Background: a driverless cart's 150 mm drive wheel is turned by a hollow-shaft gearbox through this axle. Distances run inboard from the wheel's mounting face.

Requirements:
- Wheel: 30 mm pilot bore in an 8 mm web, six M8 screws on a 50 mm circle. The tread's middle is 17 mm inboard.
- Shaft seal for a 35 mm shaft, from 9.5 to 16.5 mm.
- Two 6205 bearings (25 mm bore, inner ring 33.6 mm outside), from 21 to 36 and from 56 to 71 mm, with a loose spacer between them.
- Gearbox: 20 mm hollow shaft from 87 to 157 mm, with a keyway for a 6 mm parallel key.
- Wheel load 2.7 kN, side force at the tread 1.6 kN, torque 90 N m at peak, 200 rpm.
- It must not slide out of its bearings, and must go in from the wheel's side.
- Floors are mopped wet. 600 a year.

Going in from the wheel's side, the axle must step down inboard: 35 mm at the seal, 25 at the bearings, 20 in the gearbox. It is turned from 42CrMo4. Seats and pilot are ground, and the seal's land is induction hardened against the lip's wear.

The outer bearing sees the most bending: 1.6 kN × 75 mm plus 2.7 kN × 11.5 mm is 151 N m, or 98 MPa in 25 mm. In the keyed end, a 16.5 mm core left by the 3.5 mm keyway takes 90 N m at about 100 MPa.

A 66 × 8 mm flange carries the wheel, with six M8 threads through it and a 7 mm long pilot. The shoulder at the outer bearing is 32 mm, below the inner ring's 33.6, and opens to 35 over 4 mm. Inboard of the inner bearing a groove for a circlip keeps the axle in, with 0.3 mm of play: 0.2 mm between groove and bearing, and 0.1 mm of the 1.2 mm circlip in its 1.3 mm groove.

CAD program (CadQuery, mm):

```python
"""Axle. z runs outboard from the keyed end, and the wheel's mounting face lies at z = 135. An "X" is measured from the cart's middle, where that face is at 257."""

import cadquery as cq

WHEEL_W = 50
WHEEL_X = 240
HUB_WEB = 8
HUB_PILOT = 30
HUB_SCREWS = 50
HUB_SEAT_X = WHEEL_X + WHEEL_W / 2 - HUB_WEB
WHEEL_BEARING = (25, 52, 15, 33.6)
HOUSING_X = 180
HOUSING_SHOULDER = 6
INNER_BEARING_X, SPACER_L, SPACER_D = HOUSING_X + HOUSING_SHOULDER, 20, 31
OUTER_BEARING_X = INNER_BEARING_X + WHEEL_BEARING[2] + SPACER_L
AXLE_SHOULDER_X, CLIP_PLAY = OUTER_BEARING_X + WHEEL_BEARING[2], 0.2
SHAFT_CLIP = (23.9, 1.3, 1.2)
SEAL = (35, 55, 7)
AXLE_X, AXLE_D, AXLE_STEP_X, AXLE_FLANGE, AXLE_FLANGE_T, AXLE_PILOT_L = 122, 20, 178, 66, 8, 7
KEYWAY = (32, 5.97)
KEY_X = 150
KEY_DEPTH = 3.5
SLIP, HUB_SLIP = 0.03, 0.05  # play of a pilot, taken off the shaft

AXLE_L, AXLE_SEAT = HUB_SEAT_X + AXLE_PILOT_L - AXLE_X, HUB_SEAT_X - AXLE_X
SHAFT_CLIP_Z = INNER_BEARING_X - CLIP_PLAY - SHAFT_CLIP[1] - AXLE_X


def axle_profile():
    """Rows of (diameter, z) from the keyed end: gearbox seat, bearing seats, seal land, flange, the wheel's pilot."""
    end, seat, pilot = AXLE_D - SLIP, WHEEL_BEARING[0] + 0.01, HUB_PILOT - HUB_SLIP
    step, shoulder, back = AXLE_STEP_X - AXLE_X, AXLE_SHOULDER_X - AXLE_X, AXLE_SEAT - AXLE_FLANGE_T
    return [(end - 2, 0), (end, 1), (end, step - 2), (seat - 1, step), (seat, step + 1.5), (seat, shoulder), (SEAL[0] - 3, shoulder), (SEAL[0], shoulder + 4), (SEAL[0], back),
            (AXLE_FLANGE - 1, back), (AXLE_FLANGE, back + 0.5), (AXLE_FLANGE, AXLE_SEAT - 0.5), (AXLE_FLANGE - 1, AXLE_SEAT), (pilot, AXLE_SEAT), (pilot, AXLE_L - 1), (pilot - 2, AXLE_L)]


axle = (
    cq.Workplane("XZ")
    .polyline([(d / 2, z) for d, z in [(0, 0), *axle_profile(), (0, AXLE_L)]])
    .close()
    .revolve(360, (0, 0), (0, 1))
)

clip_groove = (
    cq.Workplane("XY", origin=(0, 0, SHAFT_CLIP_Z))
    .circle(SPACER_D / 2)
    .circle(SHAFT_CLIP[0] / 2)
    .extrude(SHAFT_CLIP[1])
)

keyway = (
    cq.Workplane(cq.Plane(origin=(0, AXLE_D / 2, KEY_X - AXLE_X), xDir=(0, 0, 1), normal=(0, 1, 0)))
    .slot2D(*KEYWAY)
    .extrude(-KEY_DEPTH)
)

wheel_holes = (
    cq.Workplane("XY", origin=(0, 0, AXLE_SEAT))
    .polarArray(HUB_SCREWS / 2, 30, 360, 6)
    .circle(8 / 2)
    .extrude(-AXLE_FLANGE_T)
)

result = axle.cut(clip_groove).cut(keyway).cut(wheel_holes)
```
